Close the gearbox of a milling head, hold its three shafts' upper ends and carry the motor.

Datum: spindle axis on the lid's joint face; x right, y back, z up. The box is 262 mm wide, from y −100 to 240, with M6 holes at x ±121, y −90, 70, 230 and 6 mm dowels at (−121, −40), (121, 200). Upper bearings start at z 0: 62 x 14 on the axis, 40 x 12 at y 79, 75 x 16 at y 149. The shafts are located below, so these must let them lengthen.

The motor, 21 kg and 326 mm long, stands at y 149 with its face at z 28: spigot 110 x 3.5, four tapped M8 holes on a 130 mm circle. The spindle's drawbar is reached from above through a hole that a 56 mm plug shuts. The head tilts 60 degrees. Upright, the oil stands 24 mm below the joint. 200 a year.

The lid is an 11 mm plate with three bosses, which is a simple iron sand casting. The motor's pedestal is 164 mm across and rises to z 28.

The motor's recess and the bearing under it are bored in line, because the motor's shaft plugs straight into the gearbox shaft. The recess is 4 mm deep, so the flange seats on its face and not on its spigot.

Each bearing bore is 0.02 mm over its ring and 0.4 mm deeper than the bearing, so the ring can slide as the shaft warms. The bore at y 79 is blind under 7.6 mm of iron and needs no cover.

The motor's holes are tapped in its flange, so its screws come from below, with heads sunk 10 mm into the lid. The motor must therefore be bolted on before the lid is closed. At full tilt it pulls with about 21 × 9.8 × 0.19 × sin 60° = 34 N m, little for six M6 screws. A G1/4 hole at the rear right takes the filler. Neither it, nor the motor's four screw holes, nor two bearing bores without seals would hold oil back when the head is tilted: the oil reaches the filler at about 15 degrees and covers the bores well before 60. A lower oil level is no cure, since it would have to stand over 60 mm below the joint, and the upper gears mesh at 17 to 29 mm. So two shaft seals sit above the bearings, with their lips down: 45 x 62 x 7 under the motor, in a 62 mm bore, and 35 x 52 x 7 over the spindle, in a 52 mm bore up to z 22. Both are pressed in from above, flush with the tops of their bores, the first before the motor goes on. The spindle's boss rises to z 27, which leaves the plug, 4 mm deep, 1 mm of room over the seal. The gearbox shaft in it ends at z 14, too low for the seal, so its designer is asked to make it 7 mm longer, to z 21. Both sealed shafts are also to get a smooth 2 mm chamfer at their upper ends, over which the lips slide on. The motor's flange and screws go on with sealant, and a plain G1/4 plug takes the filler's place while the head is tilted.

The part in CadQuery (millimetres):

```python
"""Speed lid. The origin is on the spindle's axis, 148 mm below the joint face."""

from math import radians, tan
import cadquery as cq

SLIP = 0.02
SEAT = 0.01  # interference of the shaft seals
FLOAT = 0.4  # end room of a floating bearing, whose outer ring slides in its lid or cover
SKIN = 2
CLEAR = {3: 3.4, 4: 4.5, 5: 5.5, 6: 6.6, 8: 9, 10: 11, 12: 13.5, 16: 17.5}
BEARINGS = {6000: (10, 26, 8), 6003: (17, 35, 10), 6007: (35, 62, 14), 6008: (40, 68, 15), 6009: (45, 75, 16), 6203: (17, 40, 12), 6204: (20, 47, 14), 6205: (25, 52, 15),
            6206: (30, 62, 16), 7003: (17, 35, 10), 7009: (45, 75, 16), 7208: (40, 80, 18), 7210: (50, 90, 20), 51205: (25, 47, 15), 61803: (17, 26, 5)}
MOTORS = {63: (140, 115, 8, 95, 3, 11, 23, 122, 190, 104), 90: (140, 115, 8, 95, 3, 24, 50, 174, 283, 134), 100: (160, 130, 8, 110, 3.5, 28, 60, 196, 326, 159)}
SPEED_HALF = 131
SPEED_YS = (-100, 240)
SPEED_H = 148
LID_T = 11
LID_PAD = 176
SPEED_M = 2
FIRST_SUM = 70
SECOND_SUM = 79
INPUT_BORES = [(75 + SLIP, SPEED_H + BEARINGS[6009][2] + FLOAT), (62 - SEAT, LID_PAD - MOTORS[100][4] - 0.5), (MOTORS[100][3], LID_PAD)]  # in the lid; the second for a shaft seal 45 x 62 x 7, the last for IEC 100 B14


def slope(height, draft):
    return abs(height) * tan(radians(draft))


def boss(y, d, high, draft=3):
    """A round pad with draft on the lid's top, this wide at its own top."""
    top = SPEED_H + LID_T
    return cq.Workplane("XY", origin=(0, y, top)).circle(d / 2 + slope(high - top, draft)).extrude(high - top, taper=draft)


def bored(body, y, start, *steps):
    """Diameters, each cut up to its z."""
    for d, z in steps:
        body = body.cut(cq.Workplane("XY", origin=(0, y, start)).circle(d / 2).extrude(z - start))
        start = z
    return body


LAY, INPUT = SPEED_M * SECOND_SUM / 2, SPEED_M * (FIRST_SUM + SECOND_SUM) / 2
LID_SCREWS = [(x, y) for y in (SPEED_YS[0] + 10, 70, SPEED_YS[1] - 10) for x in (10 - SPEED_HALF, SPEED_HALF - 10)]
LID_DOWELS = [(s * (SPEED_HALF - 10), y) for s, y in ((-1, -40), (1, 200))]
SPEED_FILLER = (90, 205)


def speed_lid_form():
    sole, height = SPEED_H - SKIN, LID_T + SKIN
    width, length = 2 * SPEED_HALF, SPEED_YS[1] - SPEED_YS[0]
    by = 2 * slope(height, 2)
    low = cq.Sketch().rect(width, length).vertices().fillet(8)
    high = cq.Sketch().rect(width - by, length - by).vertices().fillet(8)
    return (
        cq.Workplane("XY", origin=(0, sum(SPEED_YS) / 2, sole))
        .placeSketch(low, high.moved(cq.Location(cq.Vector(0, 0, height))))
        .loft(ruled=True)
        .faces(">Z").edges().fillet(2)
        .union(boss(INPUT, MOTORS[100][0] + 4, LID_PAD + SKIN))
        .union(boss(LAY, 56, SPEED_H + 20))
        .union(boss(0, 82, SPEED_H + 27 + SKIN))
    )


# machined faces
lid = speed_lid_form().intersect(
    cq.Workplane("XY", origin=(0, 0, SPEED_H)).rect(4 * SPEED_HALF, 4 * SPEED_HALF).extrude(LID_PAD - SPEED_H)
)

# seats of the bearings, of the shaft seals (35 x 52 x 7 over the spindle) and of the motor's spigot
lid = bored(lid, 0, SPEED_H, (62 + SLIP, SPEED_H + BEARINGS[6007][2] + FLOAT), (52 - SEAT, SPEED_H + 22), (56, SPEED_H + 27), (90, LID_PAD))
lid = bored(lid, LAY, SPEED_H, (40 + SLIP, SPEED_H + BEARINGS[6203][2] + FLOAT))
lid = bored(lid, INPUT, SPEED_H, *INPUT_BORES)

# motor screws, with their heads on the inside
inside = cq.Workplane(cq.Plane(origin=(0, INPUT, SPEED_H), xDir=(1, 0, 0), normal=(0, 0, -1)))
lid = lid.copyWorkplane(inside).polarArray(MOTORS[100][1] / 2, 45, 360, 4).cboreHole(CLEAR[8], 14, 10)

# lid screws, dowels and filler
outside = cq.Workplane("XY", origin=(0, 0, SPEED_H + LID_T))
lid = lid.copyWorkplane(outside).pushPoints(LID_SCREWS).cboreHole(CLEAR[6], 11, 6)
lid = lid.copyWorkplane(outside).pushPoints(LID_DOWELS).hole(6 + SLIP)
lid = lid.copyWorkplane(outside).pushPoints([SPEED_FILLER]).hole(13.16)

result = lid
```
